A cell changer's base plate must not lie directly on the instrument's floor; this part goes between them. Positions in mm: x from the base's centreline, y from the light beam.
- The beam is 47.3 above the floor; the cells' windows are 44.3 above the base's underside.
- The base has M3 threads at (±13, −60) and (±13, 40).
- The instrument's M4 screws pass at (11, −113) and (11, 67). Its 4 mm pins at (8, 0) and (8, −96) locate the base, not this part.
- A guide block above loads the base around x = −14, anywhere from y = −78 to 74, with up to 100 N from a hand.
- The base drains through openings from x = 19 to 24, centred at y = −114, 70 and 96, each 14 long. They must stay open.
- Nothing may stand out below.
- Indoor use with occasional spills; 150 a year.

The height difference, 47.3 − 44.3, fixes the thickness at 3 mm. That is a stock sheet, so the outline is laser-cut from 6061-T6 and anodised against spills.

A tongue 38 mm wide runs from y = −122 to 77. It reaches past both M4 screws, so they clamp on solid metal, and it lies under the guide block's whole range. Its edges at x = ±19 stop where the drains begin. Around the beam the pad widens to 52 mm over a length of 70 mm.

The pins pass through 6 mm holes with 1 mm clearance all round, so only the base locates on them. The four M3 holes are countersunk from below, and the heads end flush with the seating face.

CAD program (CadQuery, mm):

```python
"""Mounting pad."""

import cadquery as cq

CLEAR = {2: 2.4, 2.5: 2.9, 3: 3.4, 4: 4.5}
COUNTERSINK = {2.5: 5.6, 3: 6.72}  # ISO 10642
PAD_L, PAD_W, PAD_T, PAD_R = 70, 52, 3, 2
PAD_TONGUE_W, PAD_TONGUE_Y = 38, (-122, 77)  # from the beam; it runs on under the centre of mass, to the host's screws
PAD_SCREWS = [(x, y) for x in (-13, 13) for y in (-60, 40)]
HOST_HOLES = [(11, -113), (11, 67)]
HOST_PINS = [(8, 0), (8, -96)]
PIN_CLEAR_D = 6
DOWN = (0, 0, -1)

tongue = (
    cq.Workplane("XY")
    .center(0, sum(PAD_TONGUE_Y) / 2)
    .rect(PAD_TONGUE_W, PAD_TONGUE_Y[1] - PAD_TONGUE_Y[0])
    .extrude(PAD_T)
)

part = (
    cq.Workplane("XY")
    .rect(PAD_W, PAD_L)
    .extrude(PAD_T)
    .union(tongue)
    .edges("|Z")
    .fillet(PAD_R)
)

part = (
    part.faces(">Z")
    .workplane(origin=(0, 0, 0))
    .pushPoints(HOST_HOLES)
    .hole(CLEAR[4])
    .faces(">Z")
    .workplane(origin=(0, 0, 0))
    .pushPoints(HOST_PINS)
    .hole(PIN_CLEAR_D)
)

# the screws go in from below; x runs backwards there
underside = cq.Workplane(cq.Plane(origin=(0, 0, 0), xDir=(-1, 0, 0), normal=DOWN))
part = (
    part.copyWorkplane(underside)
    .pushPoints([(-x, y) for x, y in PAD_SCREWS])
    .cskHole(CLEAR[3], COUNTERSINK[3], 90)
)

result = part
```
